A small bronze gear box slides along a cloth knife and sharpens it with abrasive belts. This part drives one belt, 6 mm wide and 0.5 thick, at 3,850 rpm for about two seconds at a time. Heights are from the box's deck. The belt runs from 1.1 to 7.1 mm above it and pulls sideways with 7.5 N. Its other end runs round a roller with a flange above and below the belt. Below, there is a 4 mm bearing bore from 0 to -4, a gear with a 3.5 mm bore from -4.2 to -8.2, and a 3 mm bearing bore from -8.5 to -10.5. A parallel spindle, 7 mm in diameter, turns 10.2 mm away, and its flange, 10.6 mm in diameter, passes over this part at 8.3 mm. The belt on that spindle crosses over this part from 9.3 mm up. The belt has to come off by hand. Grinding dust and lint are about; the gear box is greased. The quantity is 150 a year.

Pulley and spindle are one piece of C45, turned from bar, so the belt's track runs true with its bearings and nothing can work loose.

The diameters step down from the deck: 3.96 mm in the upper bearing, 3.53 where the gear is pressed on, 2.96 in the lower bearing. So the spindle drops in from above, and the gear goes on from below. Each journal has 0.04 mm of clearance in its bore.

The track is 9 mm in diameter and 6.4 wide, with a flange of 10.6 mm below it. This stands 0.8 mm high, enough to hold a 0.5 mm belt. The top has neither bearing nor flange, so that a slackened belt can come off over it. With an upper flange it couldn't: that would end at 8.1 mm, only 0.2 mm under the neighbour's, which would overlap it by 0.4 mm, and the belt is 0.5 thick. So the pulley ends at 7.3 mm, and the roller's flanges keep the belt at its height. That leaves 1 mm of height under the neighbour's flange, and 10.2 - 5.3 - 4.5 = 0.4 mm beside it. From the track's chamfered edge, at 7.1 mm, the height is 1.2 mm, so a belt that leans inward by 6 degrees finds 0.4 x cos 6° + 1.2 x sin 6° = 0.52 mm for its 0.5. The neighbour's belt has to be taken off first. Passing this one there by hand is still to be tested. The price of the free top is an overhang of 4.1 mm, on which 7.5 N gives only 5 MPa in the 4 mm journal.

The model, in FreeCAD:

```python
"""Far pulley. Heights are from the cutting table; the gear box's deck is at z = 205.5."""

import FreeCAD as App
import Part
from FreeCAD import Vector

PRESS = 0.03
SLIP = 0.04
PLATE_LOW = 195
CARRIAGE_DECK = 205.5
BELT_WIDTH = 6
BELT_Z = (206.6, 214.8)
PULLEY_D = 9
FLANGE_D = 10.6
PULLEY_STEPS = (3, 3.5, 4)
SPUR_Z = (197.3, 201.3)


def spin(*profile):
    """Revolves (radius, z) corners about the z axis."""
    points = [Vector(r, 0, z) for r, z in profile]
    face = Part.Face(Part.makePolygon(points + points[:1]))
    return face.revolve(Vector(0, 0, 0), Vector(0, 0, 1), 360)


def stepped(start, *steps, lead):
    """A turned body: (diameter, end z) steps from start, with lead-in chamfers at both ends."""
    end = steps[-1][1]
    skin = [p for (d, z1), z0 in zip(steps, [start, *(z for _, z in steps)]) for p in ((d / 2, z0), (d / 2, z1))]
    skin = [(skin[0][0] - lead, start), (skin[0][0], start + lead), *skin[1:-1], (skin[-1][0], end - lead), (skin[-1][0] - lead, end)]
    return spin(*skin, (0, end), (0, start))


def belt_track(z):
    """The steps of a flanged track for the belt at that height."""
    return (FLANGE_D, z - 0.2), (PULLEY_D, z + BELT_WIDTH + 0.2), (FLANGE_D, z + BELT_WIDTH + 1)


def make_pulley(*steps):
    """Its track overhangs the gear box's deck, with no bearing above it."""
    foot, seat, journal = PULLEY_STEPS
    return stepped(PLATE_LOW, (foot - SLIP, SPUR_Z[0]), (seat + PRESS, SPUR_Z[1]), (journal - SLIP, CARRIAGE_DECK + 0.1), *steps, lead=0.2)


result = make_pulley(*belt_track(BELT_Z[0])[:2])  # no upper flange: the belt comes off there, under the neighbour's flange
Part.show(result)
```
